- Closes an optical module from below and locks it in its cage against a 90 N pull.
- Datum (mm): centre line; y rearward from the cage stop; z up from the underside.
- Upper shell: 13.55 wide, its nose 13.7; seam z 1.955, where the cover forms the floor of the fibre ports from y -0.9 to 3.9; rear ledge z 1.07, y 36.35 to 37.2, on each side of an opening (the bay) 12.2 wide; Ø2.8 bosses, 0.55 high, down from z -0.35 at x ±4.6, y -3.3, for M1.4 x 2.5 screws with Ø2.5 x 0.5 heads.
- Cage tongue: locks on a face at y 2.45 to 2.65, at most 2.65 wide, 0.40 to 0.75 high; on insertion it meets the rear edge, y 37.1.
- Release slider: 4.8 wide, top z 0.95, tip travels y 0.70 to 2.95; its Ø2.0 spring bears at y -0.9.
- EMI collar: 0.12 strip round both shells, y 0.2 to 9.35, its band flush with them; its ends stop at x ±2.9 under the cover. A tab 1.6 wide at y 7.5 hooks each end in, from x ±4.5 out to ±5.6 and up to z 0.45. The cage presses its finger tips, ahead of y 1.2, up to 0.45 inward.
- Board: 11.5 wide, underside z 2.25, from y 14.6.
- Two Ø0.5 conductive cords: x ±6.15, y 9.7 to 35.2.
- Soft optics holder: stands at z 1.1, 10.2 wide, y 4.1 to 9.4.
- 200,000 a year.

A post, a track, grooves and rails in one thin part suit zinc die casting. Everything lies along the pull, so two die halves do, and nickel plating keeps the seam conductive.

The post stands at y 2.55 and is 0.65 high. Its triangular root of 4.0 mm² carries 90 N at 23 MPa, and its sloped back lets the tongue ride over. A 45° lead-in of 1.1 at the rear edge pushes the tongue aside first.

The rear hooks over the ledge, so two screws at the front are enough. One boss socket is round; the other is a slot 0.2 longer across, for the castings' scatter.

Rails rise to z 2.25, carry 0.65 of the board on each side and lap the seam. Outside them, grooves 0.35 deep squeeze the cords by 30% where the seam is shut. The hook has 0.08 of play over the ledge, and the cords can push the rear down by that much, which leaves a squeeze of 14% there: less, but still in contact. Under the board the floor is 0.8 thick, and 0.7 at the label's recess. The slider's track runs either side of the post and of the lug that holds the spring.

CAD program (CadQuery, mm):

```python
"""Cover."""

import math

import cadquery as cq

WIDTH, HEIGHT, LENGTH, EDGE_R = 13.55, 8.55, 47.5, 0.2
TOP_TAPER_Y, TAIL_TOP, LOW_TAPER_Y, TAIL_LOW = 41.7, 7.7, 43.5, 0.9
HOOK_Y, HOOK_L, HOOK_Z, HOOK_R = 36.1, 1.0, 1.15, 0.3
BAY_Y = HOOK_Y + HOOK_L
BAY_W = 12.2
BAY_LEAD = 1.1  # 45 degree lead-in behind the cover, for the cage's tongue
POST_Y, POST_W, POST_L, POST_H = 2.55, 2.65, 2.6, 0.65  # latch post
FLOOR = 0.8
DRAFT = 2
GASKET_X = 6.15
GASKET_Y = 9.7
GASKET_L = 25.5
GROOVE_W = 0.65
GROOVE_DEPTH = 0.35
LABEL_Y, LABEL_W, LABEL_L, LABEL_DEPTH = 23, 10.5, 22, 0.1
PLAY, SEAM_GAP = 0.1, 0.05
NOSE_W, NOSE_TOP, NOSE_LOW, CHIN = 13.7, 9.4, -1.9, -0.35
SHOULDER_TOP_Y, SHOULDER_LOW_Y = -4.9, -5.5
STEP_Y, STEP_R = -0.9, 0.8
PORT = 4.69
AXIS_Z = 4.3
FERRULE_REACH = 9.9
CATCH_Y = -6.0
OPTICAL_Y = CATCH_Y + FERRULE_REACH
SEAM = AXIS_Z - PORT / 2
STRIP = 0.12
COLLAR_R = 0.48
COLLAR_END = 9.35
FINGER_GAP = 0.25
FLANGE_X = 2.9
TIP_GROOVE_L, TIP_GROOVE_DEPTH = 1.2, 0.45  # the tips dip into it when the cage presses the fingers
TAB_W = 1.6
POCKET_L = 1.1
POCKET_DEPTH = 0.33
FLANGE_TAB = (4.5, 7.5)  # x, y; it points outward, and hooks the band's end into the cover
NECK_L = COLLAR_END + SEAM_GAP
SLIDER_W = 4.8
SLIDER_TOP = 0.95
OVERTRAVEL = 0.3
RAMP_RELEASED_Y = 2.95
TRACK_TOP = SLIDER_TOP + PLAY
LUG_W = 1.6
LUG_LOW = -0.8
SCREW_X = 4.6
SCREW_Y = -3.3
SCREW_D = 1.4
SCREW_HEAD_D = 2.5
SCREW_HEAD_H = 0.5
BOSS_D = 2.8
BOSS_H = 0.55
SCREWS = [(side * SCREW_X, SCREW_Y) for side in (-1, 1)]
SADDLE_Y = (8.2, 9.4)
OPTICS_FLOOR = 1.1
BOARD_Z = 2.25
BOARD_Y = (14.6, LENGTH - 3.2)
CLAMP_X = 5.1


def span(x0, x1, y0, y1, z0, z1):
    """A block between these limits."""
    return cq.Workplane("XY").box(x1 - x0, y1 - y0, z1 - z0, centered=False).translate((x0, y0, z0))


def prism(points, width):
    """A profile in y and z, extruded to this width about the middle plane."""
    return cq.Workplane("YZ", origin=(-width / 2, 0, 0)).polyline(points).close().extrude(width)


def shell_form():
    """The outside that body and cover share: tail, collar neck and nose."""
    tail = (
        prism([(NECK_L, 0), (LOW_TAPER_Y, 0), (LENGTH, TAIL_LOW), (LENGTH, TAIL_TOP), (TOP_TAPER_Y, HEIGHT), (NECK_L, HEIGHT)], WIDTH)
        .faces("<X or >X").edges().filter(lambda e: e.Center().y > NECK_L + 1)
        .fillet(EDGE_R)
    )
    form = (
        prism([(0, NOSE_LOW), (0, NOSE_TOP), (SHOULDER_TOP_Y, NOSE_TOP), (SHOULDER_LOW_Y, CHIN), (SHOULDER_LOW_Y, NOSE_LOW)], NOSE_W)
        .faces("<X or >X").edges()
        .fillet(EDGE_R)
    )
    for inset, front, rear in ((STRIP + TIP_GROOVE_DEPTH, 0, TIP_GROOVE_L), (STRIP, TIP_GROOVE_L, NECK_L)):
        collar = span(inset - WIDTH / 2, WIDTH / 2 - inset, front, rear, inset, HEIGHT - inset)
        form = form.union(collar.edges("|Y").fillet(COLLAR_R))
    # pockets, on whose end walls the collar's tabs bear
    tab_x, tab_y = FLANGE_TAB
    half = TAB_W / 2 + FINGER_GAP
    pocket = span(tab_x, tab_x + POCKET_L, tab_y - half, tab_y + half, STRIP, STRIP + POCKET_DEPTH)
    return form.cut(pocket).cut(pocket.mirror("YZ")).union(tail)


def cover_zone():
    """All that lies under the seam, from the chin to the hook."""
    front, tip = SHOULDER_LOW_Y - 1, HOOK_Y + HOOK_L
    return (
        prism([(front, NOSE_LOW - 1), (HOOK_Y, NOSE_LOW - 1), (HOOK_Y, HOOK_Z), (tip, HOOK_Z), (tip, SEAM),
               (STEP_Y, SEAM), (STEP_Y, CHIN), (front, CHIN)], 2 * NOSE_W)
        .edges(cq.selectors.NearestToPointSelector((0, STEP_Y, CHIN))).fillet(STEP_R)
        .edges(cq.selectors.NearestToPointSelector((0, tip, HOOK_Z))).fillet(HOOK_R)
    )


def track(flare=0):
    """The outline of the slider's track, with its walls moved out by the flare."""
    side, end = SLIDER_W / 2 + PLAY + flare, RAMP_RELEASED_Y + OVERTRAVEL + flare
    post_x, lug_x = POST_W / 2 - flare, LUG_W / 2 - flare
    right = [(side, SHOULDER_LOW_Y - flare), (side, end), (post_x, end), (post_x, flare), (lug_x, flare), (lug_x, STEP_Y + flare)]
    return right + [(-x, y) for x, y in reversed(right)]


tray_end, rail = HOOK_Y - 3 * PLAY, GASKET_X - GROOVE_W / 2
post = (
    cq.Workplane("XY")
    .polyline([(-POST_W / 2, POST_Y), (POST_W / 2, POST_Y), (0.2, POST_Y + POST_L), (-0.2, POST_Y + POST_L)])
    .close()
    .extrude(-POST_H)
    .intersect(prism([(POST_Y, -POST_H), (POST_Y + POST_L / 3, -POST_H), (POST_Y + POST_L, 0), (POST_Y, 0)], 2 * POST_W))
)
cover = shell_form().intersect(cover_zone())

# land between the collar's ends, which carries the post
land_top = STRIP + TIP_GROOVE_DEPTH
cover = (
    cover.union(span(2 * PLAY - FLANGE_X, FLANGE_X - 2 * PLAY, TIP_GROOVE_L, NECK_L, 0, land_top))
    .union(span(-SLIDER_W / 2, SLIDER_W / 2, 0, TIP_GROOVE_L, 0, land_top))
    .union(post)
)

# rear wall, which centres the cover in the bay, and its lead-in
cover = (
    cover.union(span(PLAY - BAY_W / 2, BAY_W / 2 - PLAY, HOOK_Y, BAY_Y, 0, SEAM))
    .cut(prism([(BAY_Y - BAY_LEAD, 0), (BAY_Y, 0), (BAY_Y, BAY_LEAD)], 2 * WIDTH))
)

# rails that carry the board and lap the seam, the tray, and the gaskets' grooves
cover = cover.union(span(-rail, rail, BOARD_Y[0], tray_end - 1, SEAM, BOARD_Z))
for floor, front in ((OPTICS_FLOOR, OPTICAL_Y), (FLOOR, SADDLE_Y[1] + 2 * PLAY)):
    outline = cq.Sketch().rect(2 * CLAMP_X, tray_end - front).vertices().fillet(0.4)
    cover = cover.cut(
        cq.Workplane("XY", origin=(0, (front + tray_end) / 2, BOARD_Z))
        .placeSketch(outline)
        .extrude(floor - BOARD_Z, taper=DRAFT)
    )
cover = cover.cut(
    cq.Workplane("XY", origin=(0, GASKET_Y + GASKET_L / 2, SEAM))
    .pushPoints([(-GASKET_X, 0), (GASKET_X, 0)])
    .rect(GROOVE_W, GASKET_L + 4 * PLAY)
    .extrude(-GROOVE_DEPTH, taper=DRAFT)
)

# the slider's track runs on under the ports' floor, either side of the spring's lug and of the post
track_depth = TRACK_TOP - NOSE_LOW
cover = cover.cut(
    cq.Workplane("XY", origin=(0, 0, TRACK_TOP))
    .polyline(track()).close()
    .workplane(offset=-track_depth)
    .polyline(track(track_depth * math.tan(math.radians(DRAFT / 2)))).close()
    .loft(ruled=True)
).cut(span(-LUG_W, LUG_W, STEP_Y, 0, NOSE_LOW, LUG_LOW))

# screw seats, sockets for the body's bosses, and the label's recess
cover = (
    cover.copyWorkplane(cq.Workplane("XY", origin=(0, 0, CHIN)))
    .pushPoints(SCREWS)
    .cboreHole(SCREW_D + 2 * PLAY, BOSS_D + PLAY, BOSS_H)
)
cover = cover.cut(  # one socket is a slot, for the castings' scatter
    cq.Workplane("XY", origin=(0, 0, CHIN))
    .pushPoints([SCREWS[1]])
    .slot2D(BOSS_D + 3 * PLAY, BOSS_D + PLAY)
    .extrude(-BOSS_H)
)
cover = cover.cut(
    cq.Workplane("XY", origin=(0, 0, NOSE_LOW))
    .pushPoints(SCREWS)
    .circle(SCREW_HEAD_D / 2 + PLAY)
    .extrude(SCREW_HEAD_H)
)
cover = cover.cut(
    cq.Workplane("XY", origin=(0, LABEL_Y, 0))
    .rect(LABEL_W, LABEL_L)
    .extrude(LABEL_DEPTH)
    .edges("|Z")
    .fillet(1)
)

result = cover
```
